Design the drum-shaped handle body that joins a kitchen mixer's valve stem to an upright pin. With z = 0 at the end of the tap's 43.5 mm round arm, where the stem pivots, the 9 mm square stem reaches to z = 25.5, and a fixed dome of 17 mm radius about the pivot stands 6 mm out of the arm. The drum continues the arm's line, tilts 25 degrees with the pin moving outward, and turns 90 degrees about the arm. The pin stands square to the stem at z = 23.8; it has an 11 mm foot, a 6.5 mm pilot 4.5 mm long and an M5 thread ending 13 mm below the foot. Its tip, 90.5 mm from the stem's axis, may be pushed with 50 N. An M4 x 8 set screw holds the drum on the stem. Wet hands, detergent; 20,000 a year.

Die-cast zinc gives a hollow drum with an even wall of about 2.4 mm, and at 20,000 a year the die pays. It is 43.5 mm in diameter like the arm, and coated.

Tilting drives the lower rim towards the arm. I cut that half back on a slope, 10 mm at the edge, which leaves about 0.6 mm at full tilt.

A central boss starts 12 mm inside the rim, clear of the dome, and takes 12.7 mm of the stem in a 9.1 mm square, which is cast because it is blind and a broach can't pass through. A tapering hole beyond the square keeps the boss from being a thick lump. A pad on the boss gives the set screw its full 8 mm of thread, and a 4.5 mm hole in the drum's wall lets it in.

The pin brings 3.4 N m to its foot. That bears on a flat 11 mm pad standing just proud of the drum, with a close seat for the pilot, so the M5 thread isn't bent. A web inside backs the seat.

The part in FreeCAD (millimetres):

```python
"""Lever."""

import math

import FreeCAD as App
import Part
from FreeCAD import Vector

ARM_D = 43.5
ARM_END = 64.5
SEAM = 0.8
STEM = 9
STEM_END = 90
LEVER_L = 43.5
NOTCH = 10
PIN_AT = 23
PIN_FOOT = 22.2
FLARE_D = 11
PILOT_D = 6.5
PILOT_L = 4.5
PIN_THREAD = 5
PIN_IN = 13
DRUM_WALL = 2.4
LEVER_BOSS = 12
LEVER_SCREW = 17
GRUB_L = 8
LEVER_SOCKET = STEM_END - ARM_END - SEAM - LEVER_BOSS


def rectangle(width, depth, y, z):
    """A level rectangle, centred on (0, y, z)."""
    w, d = width / 2, depth / 2
    corners = [Vector(-w, y - d, z), Vector(w, y - d, z), Vector(w, y + d, z), Vector(-w, y + d, z)]
    return Part.makePolygon(corners + corners[:1])


def drilled(body, start, way, d, depth):
    """Cuts a hole with a drill's point."""
    drill = Part.makeCylinder(d / 2, depth, start, way)
    point = Part.makeCone(d / 2, 0, 0.3 * d, start + way * depth, way)
    return body.cut(drill.fuse(point))


def drum_room(length, boss_z, boss_r, pad_r):
    """The cored inside of the drum, round a boss with a pad for its set screw."""
    r, top = ARM_D / 2 - DRUM_WALL, length - DRUM_WALL
    height = length - boss_z
    draft = math.tan(math.radians(1.2))
    spread = 2 * height * draft
    pad = Part.makeLoft(
        [
            rectangle(6, pad_r, -pad_r / 2, boss_z),
            rectangle(6 + spread, pad_r + spread, -pad_r / 2, length),
        ],
        True,
        True,
    )
    # the boss's seam lies inside the pad
    boss = Part.makeCone(boss_r, boss_r + height * draft, height, Vector(0, 0, boss_z))
    boss = boss.rotated(Vector(0, 0, 0), Vector(0, 0, 1), -90).fuse(pad).removeSplitter()
    room = Part.makeCone(r + 0.3, r + 0.3 - top * draft, top).cut(boss)
    ceiling = max(room.Faces, key=lambda f: f.CenterOfMass.z)
    return room.makeFillet(0.8, ceiling.Edges)


def lever_casting():
    """z = 0 is the rim, 0.8 mm (SEAM) outside the arm's end; y points up the pin."""
    flare = Part.makeCylinder(FLARE_D / 2, PIN_FOOT)
    flare = flare.rotated(Vector(0, 0, 0), Vector(1, 0, 0), -90).translated(Vector(0, 0, PIN_AT))
    lever = Part.makeCylinder(ARM_D / 2, LEVER_L)
    lever = lever.makeFillet(1, [max(lever.Edges, key=lambda e: e.CenterOfMass.z)])
    lever = lever.fuse(flare).removeSplitter()
    # where the flare meets the drum
    meeting = [e for e in lever.Edges if not isinstance(e.Curve, (Part.Circle, Part.Line))]
    lever = lever.makeFillet(0.3, meeting)
    lever = lever.cut(drum_room(LEVER_L, LEVER_BOSS, 8, STEM / 2 + GRUB_L))

    # web for the pin's socket
    bottom = PIN_AT - 5
    top = LEVER_L - 1.5
    spread = (top - bottom) * math.tan(math.radians(1))
    head = Part.makeLoft(
        [
            rectangle(PILOT_D + 1.5, 2, ARM_D / 2 - 3.5, z).makeOffset2D(r).Wires[0]
            for z, r in ((bottom, 1), (top, 1 + spread))
        ],
        True,
        True,
    )
    half = (PIN_THREAD + 2) / 2
    y = ARM_D / 2 - 16
    rib = Part.Face(
        Part.makePolygon(
            [
                Vector(-half, y, bottom),
                Vector(half, y, bottom),
                Vector(half + spread, y, top),
                Vector(-half - spread, y, top),
                Vector(-half, y, bottom),
            ]
        )
    ).extrude(Vector(0, 12, 0))
    web = head.fuse(rib).removeSplitter()

    side = STEM + 0.1
    socket = Part.makeBox(side, side, LEVER_SOCKET, Vector(-side / 2, -side / 2, LEVER_BOSS))
    core = Part.makeCone(3.9, 3.3, LEVER_L - DRUM_WALL - LEVER_BOSS, Vector(0, 0, LEVER_BOSS))

    # the lower rim is cut back to clear the arm when tilted
    notch = Part.Face(
        Part.makePolygon(
            [
                Vector(-ARM_D, 0, 0),
                Vector(-ARM_D, -ARM_D, 2 * NOTCH),
                Vector(-ARM_D, -ARM_D, 0),
                Vector(-ARM_D, 0, 0),
            ]
        )
    ).extrude(Vector(2 * ARM_D, 0, 0))
    return lever.fuse(web).removeSplitter().cut(socket).cut(core).cut(notch)


lever = lever_casting()
for d, depth in ((PILOT_D, PILOT_L + 0.5), (PIN_THREAD, PIN_IN + 1.2), (PIN_THREAD - 0.8, PIN_IN + 2.5)):
    lever = drilled(lever, Vector(0, PIN_FOOT, PIN_AT), Vector(0, -1, 0), d, depth)
lever = drilled(lever, Vector(0, -ARM_D / 2 - 1, LEVER_SCREW), Vector(0, 1, 0), 4.5, 6)
lever = drilled(lever, Vector(0, -STEM / 2 - GRUB_L - 1, LEVER_SCREW), Vector(0, 1, 0), 4, GRUB_L + 2)

result = lever.removeSplitter()
Part.show(result)
```
